- Output shaft of an underwater arm joint. It takes torque from a worm wheel at its middle to a hub at each end.
- Distances from the middle, alike both ways:
  - wheel hub to 10 mm, bore 20 mm, with a keyway for a 6 × 6 × 20 square-ended key;
  - polymer bush, bore 20.04 mm, from 10.2 to 17.2;
  - O-ring for a 20 mm shaft, at 19.2;
  - driven hub with a 14 mm square hole, from 22.5 to 31.5.
- An M6 screw and 18 mm washer clamp each hub.
- Peak torque 65 N m, which may all go to one side. The wheel's teeth push with 2400 N.
- Grease inside the seals, sea water outside.
- 240 a year.

The hubs stand in sea water and the bushes need a smooth journal, so the shaft is cold-drawn stainless steel 316, turned and passivated.

The journal is 19.96 mm over the wheel, bushes and O-rings. Outside the seals the ends drop to 18.4 mm and are milled to 13.92 mm squares, 0.08 under the hubs. The full torque on one square gives 65 000/(0.208 × 13.92³) = 116 MPa of shear, about where annealed 316 begins to yield; this is the shaft's weak spot, and shared by both ends it is half that. Annealed bar would leave no margin there, so the shaft is made from cold-drawn 316 with a proof stress of at least 350 MPa: it yields at 350/√3 = 202 MPa of shear, 1.7 times the load. A 1.7 mm cone joins the two diameters, so the O-rings pass over the squares' corners and ride up without being cut.

The keyseat is 26 mm long, round-ended, so that the 20 mm key bears over its whole length. Its flank carries 65 000/8/(20 × 3) = 135 MPa of pressure, under the cold-drawn bar's 350. The seat's round ends run 13 − 10.2 = 2.8 mm under each bush, and on a full journal their sharp edges would scrape it. So the shaft is turned down to 19.4 mm from 9.8 to 13.2 mm, which holds the edges 0.28 mm below the journal, and a short cone leads back to full size at 13.4. The 3.8 mm of journal left in each bush carries half the teeth's push at 1200/(20 × 3.8) = 16 MPa, which a bearing polymer stands.

Each end stops at 31.2 mm, 0.3 short of the hub, so the washer clamps the hub and not the shaft. The M6 threads are 12 mm deep.

The part in CadQuery (millimetres):

```python
"""Wheel shaft, of cold-drawn stainless steel 316 with a proof stress of at least 350 MPa."""

import cadquery as cq

WHEEL_HUB = 20
KEY = 6
KEY_FLOOR = 6.5
LONG_KEY_SEAT = WHEEL_HUB + KEY  # a square-ended key, as long as the wheel's hub, fits between the seat's round ends

HUB_AT = 22.5
FORK_AT = 28
FORK_T = 2.5
SQUARE = 14
SHAFT_SQUARE = SQUARE - 0.08  # it slides into the hubs' broached squares
SHAFT_END, SQUARE_D, LEAD_IN = FORK_AT + FORK_T + 0.7, 18.4, 1.7  # the O-rings clear the squares, and ride up a cone onto the journal
RELIEF_D, RELIEF_FROM, RELIEF_TO = 19.4, WHEEL_HUB / 2 - 0.2, LONG_KEY_SEAT / 2 + 0.2  # keeps the keyseat's sharp ends off the bushes

# half of the section (radius, z), from the bottom of the M6 thread's tap drill out to the middle of the shaft
upper = [
    (0, SHAFT_END - 15), (5 / 2, SHAFT_END - 15), (5 / 2, SHAFT_END - 12),
    (6 / 2, SHAFT_END - 12), (6 / 2, SHAFT_END),
    (SQUARE_D / 2 - 0.5, SHAFT_END), (SQUARE_D / 2, SHAFT_END - 0.5),
    (SQUARE_D / 2, HUB_AT), (19.96 / 2, HUB_AT - LEAD_IN),
    (19.96 / 2, RELIEF_TO + 0.2), (RELIEF_D / 2, RELIEF_TO),
    (RELIEF_D / 2, RELIEF_FROM), (19.96 / 2, RELIEF_FROM),
]
lower = [(r, -z) for r, z in reversed(upper)]

shaft = cq.Workplane("XZ").polyline(upper + lower).close().revolve(360, (0, 0, 0), (0, 1, 0))

for z in (HUB_AT, -HUB_AT - 10):
    around_square = (
        cq.Workplane("XY", origin=(0, 0, z))
        .circle(12)
        .rect(SHAFT_SQUARE, SHAFT_SQUARE)
        .extrude(10)
    )
    shaft = shaft.cut(around_square)

keyseat = cq.Workplane("YZ", origin=(KEY_FLOOR, 0, 0)).slot2D(LONG_KEY_SEAT, KEY, 90).extrude(KEY)

result = shaft.cut(keyseat)
```
